The right thigh cuff takes the pull of a spring band and spreads it over the back of the leg. Please design its padded layer.

Datum: the middle of the belt's back; x to the right, y up, z rearwards, in mm.
- The band's anchor bar is at (68, -68, 5). It pulls up towards the spine at 19°, with 150 N at work and 300 N at most, through webbing 25 mm wide. A separate tape, 38 mm wide, takes this pull on down to the hem.
- The closing strap, 25 mm wide, starts on the outer thigh at (235, -183, -166), rises forward at 27° and goes round the front to a buckle.
- The hanger, a strap 25 mm wide, runs down from the side of the belt, 16° forward and 12° outward. It is sewn to the cuff's outer side, under the start of the closing strap.
- The belt's lower edge is at y = -33; stay below it.

The thigh measures 620 to 700 mm over clothes. The leg must swing freely, and nothing may bunch in the crotch. It is sweaty, wet work. 3,000 right-hand cuffs a year.

The cuff must pad and breathe, so it is polyester spacer mesh, 3 mm thick, in one piece without seams on the leg.

Behind, it rises to a peak on the line of pull and is about 245 mm high there, which gives the 300 N a long path into the thigh. The peak curves over the buttock by 14° and then 21°. In front the cuff needs only to hold the closing strap, so it narrows to 70 mm at the outer end and 56 mm at the inner one. This keeps the groin free when the leg lifts.

The inner end lies on the outer, with a lap that lets the girth change. The hem is one easy curve of 300 mm radius behind, so that it lies level round the leg. The pattern is cut flat with a steel-rule die, as mesh this thick is slow to cut with a moving head.

The part in CadQuery (millimetres):

```python
"""Right cuff, as worn, from the middle of the belt's back.

The flat pattern counts from the anchor's bar, x outward and y up the line of pull; its corners are x, y, radius.
That bar is the lower one of a strap ring.
"""

import math
import cadquery as cq

MESH = 3  # polyester spacer mesh; all levels count from its outer face
LINING = 0.5
TAPE = 0.5
BINDING = 1.5
WEB_W = 25
INSIDE = -MESH - LINING  # the face on the wearer
BOUND = INSIDE - TAPE  # the same at a bound edge
SIDE_BEND = 4
APEX_Y = 130  # where the load straps cross, above the middle of the belt's back
SEAT_SWELL = 10  # the seat stands out from under the rings
THIGH_AT = (235, -183, -166)  # from the middle of the belt's back to where hanger and cuff strap cross
HANGER_LEAN, THIGH_SPREAD, CUFF_RISE = 16, 12, 11  # the hanger from the belt's axis, forward and outward; the cuff strap from square to it
VEE = 19  # each arm from the spine
END_R = 20
RING_Y = -57
SEAT_ROLLS = [(-102, 35, 14, 100), (-46, 0, 21, 95)]  # the peak curves over the buttock: y, slant, angle, radius
HAUNCH_ROLL, CUFF_SIDE_R = (-8, -200, -24, -35, 90), 80  # round the back of the thigh: x, y, heading, angle, radius; then on to its outer side
CROTCH_ROLL, CUFF_INNER_R = (-50, -200, 198, -88, 16), 55  # the same between the legs, where the hem turns its corner
CUFF_SIDE, CUFF_CORNER_R, CUFF_FRONT, CUFF_FRONT_R = 24, 56, 80, 65  # from the hanger round the front
CUFF_LAP = BINDING - BOUND  # the inner end lies on the outer
CUFF_BAND_END, CUFF_WING_END = 8, 92  # where the inner and the outer end lie, past the flat in front
CUFF_BAND_HALF, CUFF_WING_H = 28, 70  # the inner end is narrower than the outer
CUFF_PEAK = [(26, 5, 12), (-33, 11, 12)]
CUFF_INNER_EDGE = [(-42, -86, 400), (-73, -176, 28)]
CUFF_HEM = (60, -228, 300)  # its one easy curve; worn, it lies level round the thigh
CUFF_SCOOP = [(184, -162, 250), (38, -74, 75)]
BAR_Z = 3.3
RING_SPAN = 12


def pos(x, y, z=0):
    return cq.Location(cq.Vector(x, y, z))


def rot(x=0, y=0, z=0):
    """Turns about x, then the new y, then the new z."""
    place = cq.Location()
    for axis, angle in (((1, 0, 0), x), ((0, 1, 0), y), ((0, 0, 1), z)):
        if angle:
            place = place * cq.Location(cq.Vector(0, 0, 0), cq.Vector(*axis), angle)
    return place


def spot(place):
    """The origin of a place."""
    return cq.Vector(*place.toTuple()[0])


def direction(place, x, y, z):
    """A direction given in the axes of a place."""
    return spot(place * pos(x, y, z)) - spot(place)


class Flat:
    """A flat stretch of the surface that the cloth lies on, and the rolls that lead on from it."""

    def __init__(self, place=None):
        self.place, self.rolls = place or cq.Location(), []

    def roll(self, x, y, heading, angle, radius, origin=None):
        """A roll that starts at (x, y) from origin, square to heading. A negative angle curves round the body."""
        line = (origin or cq.Location()) * pos(x, y) * rot(z=heading)
        self.rolls.append(Roll(self, line, angle, radius))
        return self.rolls[-1]

    def onto(self, place, radius):
        """The roll that leads from this flat into the plane of place."""
        local = self.place.inverse * place
        normal = direction(local, 0, 0, 1)
        angle, reach = math.acos(normal.z), spot(local).dot(normal) / math.hypot(normal.x, normal.y)
        heading = math.degrees(math.atan2(normal.y, normal.x))
        return self.roll(*polar(reach - radius * math.tan(angle / 2), heading), heading, -math.degrees(angle), radius)

    def under(self, x, y=0):
        """The flat or roll that a point of the pattern lies on."""
        roll = max(self.rolls, key=lambda r: r.past(x, y), default=None)
        if roll is None or roll.past(x, y) <= 0:
            return self
        return roll if roll.past(x, y) < roll.width else roll.after.under(x, y)

    def frame(self, x, y, z):
        return self.place * pos(x, y, z)

    def at(self, x, y=0, z=0, heading=0):
        """The place of a point of the pattern, as worn."""
        return self.under(x, y).frame(x, y, z) * rot(z=heading)


class Roll:
    """A stretch of the surface that curves one way, about its axle."""

    def __init__(self, flat, line, angle, radius):
        self.line, self.angle, self.radius = line, angle, math.copysign(radius, angle)
        self.start, self.x_dir = spot(line), direction(line, 1, 0, 0)
        self.width = math.radians(angle) * self.radius
        self.axle = flat.place * line * pos(0, 0, self.radius)
        self.after = Flat(self.turned(self.width))

    def past(self, x, y):
        return (cq.Vector(x, y, 0) - self.start).dot(self.x_dir)

    def turned(self, run):
        return self.axle * rot(y=-math.degrees(run / self.radius)) * pos(-run, 0, -self.radius) * self.line.inverse

    def frame(self, x, y, z):
        return self.turned(self.past(x, y)) * pos(x, y, z)

    def point(self, x, y, z):
        return spot(self.frame(x, y, z))

    def border(self, run):
        """The line across the pattern, run past the start of the roll. Its x axis points ahead."""
        return self.line * pos(run, 0)


def polar(length, heading):
    return length * math.cos(math.radians(heading)), length * math.sin(math.radians(heading))


def side_of(faces, line):
    """What lies of the faces ahead of the line."""
    ahead = cq.Workplane().box(2000, 4000, 2, centered=(False, True, True)).val().moved(line)
    kept = []
    for face in faces:
        box = face.moved(line.inverse).BoundingBox()
        if box.xmax > 1e-3:
            kept += [face] if box.xmin > -1e-3 else face.intersect(ahead).Faces()
    return kept


def cells(faces, flat):
    """The pattern, divided among the flats and rolls."""
    found, rest = [], faces
    for roll in flat.rolls:
        rest, ahead = side_of(rest, roll.border(0) * rot(z=180)), side_of(faces, roll.border(0))
        for other in flat.rolls:
            if other is not roll:
                between = roll.x_dir - other.x_dir
                middle = between * ((other.past(0, 0) - roll.past(0, 0)) / between.dot(between))
                heading = math.degrees(math.atan2(between.y, between.x))
                ahead = side_of(ahead, pos(middle.x, middle.y) * rot(z=heading))
        found += [(face, roll) for face in side_of(ahead, roll.border(roll.width) * rot(z=180))]
        found += cells(side_of(ahead, roll.border(roll.width)), roll.after) if ahead else []
    return found + [(face, flat) for face in rest]


def laid(edge, zone, z):
    """An edge of the pattern, as worn."""
    if isinstance(zone, Flat):
        return edge.moved(zone.place * pos(0, 0, z))
    straight, slant = edge.geomType() == "LINE", abs(edge.tangentAt(0).dot(zone.x_dir))
    steps = 1 if straight and slant < 1e-7 else 2 if straight and slant > 1 - 1e-12 else 12
    points = [zone.point(p.x, p.y, z) for p in edge.positions([k / steps for k in range(steps + 1)])]
    if steps < 3:
        return cq.Edge.makeLine(*points) if steps == 1 else cq.Edge.makeThreePointArc(*points)
    return cq.Edge.makeSpline(points, parameters=list(range(steps + 1)))


def skin(face, zone, z):
    """A cell of the pattern, as worn."""
    if isinstance(zone, Flat):
        return face.moved(zone.place * pos(0, 0, z))
    arc = [spot(zone.axle * rot(y=k - zone.angle / 2) * pos(0, 0, z - zone.radius)) for k in (-150, 0, 150)]
    section = cq.Wire.assembleEdges([cq.Edge.makeThreePointArc(*arc), cq.Edge.makeLine(arc[2], arc[0])])
    log = cq.Solid.extrudeLinear(section, [], direction(zone.axle, 0, 1, 0))
    drum = cq.Workplane(obj=log).faces("%CYLINDER").val()
    wires = [cq.Wire.assembleEdges([laid(edge, zone, z) for edge in wire.Edges()]) for wire in face.Wires()]
    return drum.replace(drum.outerWire(), *wires).fix()


def drape(pattern, lay, level, thickness):
    """The solid of a flat pattern as it lies on lay, with its inner face at level."""
    divided = cells([pattern], lay)
    edges = [(edge, zone, edge.positionAt(0.5)) for face, zone in divided for edge in face.Edges()]
    faces = [skin(face, zone, z) for face, zone in divided for z in (level, level + thickness)]
    for edge, zone, middle in edges:
        if sum((middle - other).Length < 1e-4 for *_, other in edges) == 1:
            faces.append(cq.Face.makeRuledSurface(laid(edge, zone, level), laid(edge, zone, level + thickness)))
    return cq.Solid.makeSolid(cq.Shell.makeShell(faces))


def ring(flat, start, *steps):
    """Rolls round a limb from x = start, each as (angle, radius, the flat after it). Gives the rolls."""
    rolls = []
    for angle, radius, run in steps:
        rolls.append(flat.roll(start, 0, 0, -angle, radius))
        flat, start = rolls[-1].after, start + rolls[-1].width + run
    return rolls


def rim(corners):
    """The line that leads to each of the corners (x, y, radius) and the arc round it. They run anticlockwise."""
    points, arcs = [cq.Vector(x, y, 0) for x, y, _ in corners], []
    for k, (point, (*_, radius)) in enumerate(zip(points, corners)):
        come, go = (point - points[k - 1]).normalized(), (points[(k + 1) % len(points)] - point).normalized()
        turn = math.atan2(come.cross(go).z, come.dot(go))
        radius = math.copysign(radius, turn)
        left = cq.Vector(-come.y, come.x, 0)
        centre = point - come * (radius * math.tan(turn / 2)) + left * radius
        arcs.append([
            centre - (left * math.cos(turn * part) - come * math.sin(turn * part)) * radius
            for part in (0, 0.5, 1)
        ])
    return [
        edge
        for before, arc in zip(arcs[-1:] + arcs, arcs)
        for edge in (cq.Edge.makeLine(before[-1], arc[0]), cq.Edge.makeThreePointArc(*arc))
    ]


def outline(corners):
    """The face within that rim."""
    return cq.Face.makeFromWires(cq.Wire.assembleEdges(rim(corners)))


def span(roll):
    """Where the middle line of a track enters and leaves a roll."""
    return [(run - roll.past(0, 0)) / roll.x_dir.x for run in (0, roll.width)]


def over_seat(place):
    """The flat behind the thigh, and the rolls that carry the cuff's peak from it over the buttock."""
    lay = flat = Flat(place)
    for y, slant, angle, radius in SEAT_ROLLS:
        flat = flat.roll(0, y, 90 + slant, -angle, radius).after
    return lay


LOAD_SPREAD = {side: (APEX_Y - RING_Y) * math.tan(math.radians(VEE + side * SIDE_BEND)) for side in (1, -1)}  # from the crossing to each ring
RING_X = (LOAD_SPREAD[1] + LOAD_SPREAD[-1]) / 2
SPINE = Flat()
RING_CANT = WEB_W / 2 * math.tan(math.radians(SIDE_BEND / 2))  # in a side bend each ring swivels between its two loops
ANCHOR_BAR = SPINE.at(RING_X, RING_Y, BINDING + BAR_Z, VEE) * pos(0, 2 * RING_CANT - RING_SPAN) * rot(x=-SEAT_SWELL)
OUTER_SIDE = pos(*THIGH_AT) * rot(x=HANGER_LEAN, z=THIGH_SPREAD) * rot(y=90)
THIGH = Flat(OUTER_SIDE * rot(z=CUFF_RISE))  # the cuff strap's line, from the outer side round the front
THIGH_ROLLS = ring(THIGH, CUFF_SIDE, (90, CUFF_CORNER_R, CUFF_FRONT), (90, CUFF_FRONT_R - CUFF_LAP, 0))
THIGH_FRONT, THIGH_INNER = span(THIGH_ROLLS[1])  # the flat in front ends, and the inner side begins
INNER_SIDE = THIGH.at(THIGH_INNER, 0, CUFF_LAP)
CUFF = over_seat(ANCHOR_BAR * over_seat(cq.Location()).at(0, 0, BINDING + BAR_Z).inverse)
OUTER_FLAT = CUFF.roll(*HAUNCH_ROLL).after.onto(OUTER_SIDE, CUFF_SIDE_R).after
INNER_FLAT = CUFF.roll(*CROTCH_ROLL).after.onto(INNER_SIDE, CUFF_INNER_R).after
CUFF_WING, CUFF_BAND = OUTER_FLAT.place.inverse * THIGH.place, INNER_FLAT.place.inverse * INNER_SIDE  # the cuff's two ends, in its pattern
OUTER_FLAT.roll(CUFF_SIDE, 0, 0, -90, CUFF_CORNER_R, CUFF_WING).after.roll(THIGH_FRONT, 0, 0, -90, CUFF_FRONT_R - CUFF_LAP, CUFF_WING)
INNER_ROLL = INNER_FLAT.roll(0, 0, 180, -90, CUFF_FRONT_R, CUFF_BAND)


def cuff_pattern():
    def corners(end, *spots):
        return [(*spot(end * pos(x, y)).toTuple()[:2], radius) for x, y, radius in spots]

    inner, outer = CUFF_BAND_END * CUFF_FRONT_R / (CUFF_FRONT_R - CUFF_LAP) - INNER_ROLL.width, THIGH_FRONT + CUFF_WING_END
    hem, wing_top = -CUFF_BAND_HALF, CUFF_WING_H - CUFF_BAND_HALF
    return [
        *CUFF_PEAK, *CUFF_INNER_EDGE,
        *corners(CUFF_BAND, (0, CUFF_BAND_HALF, 400), (inner, CUFF_BAND_HALF, 14), (inner, hem, 14), (0, hem, 200)),
        CUFF_HEM,
        *corners(CUFF_WING, (CUFF_SIDE, hem, 400), (outer, hem, END_R), (outer, wing_top, END_R), (CUFF_SIDE + CUFF_CORNER_R, wing_top, 150)),
        *CUFF_SCOOP,
    ]


def panel(corners, lay, level, thickness):
    """A whole layer of a panel."""
    return drape(outline(corners), lay, level, thickness)


def make_right_cuff():
    return cq.Workplane(obj=panel(cuff_pattern(), CUFF, -MESH, MESH))


result = make_right_cuff()
```
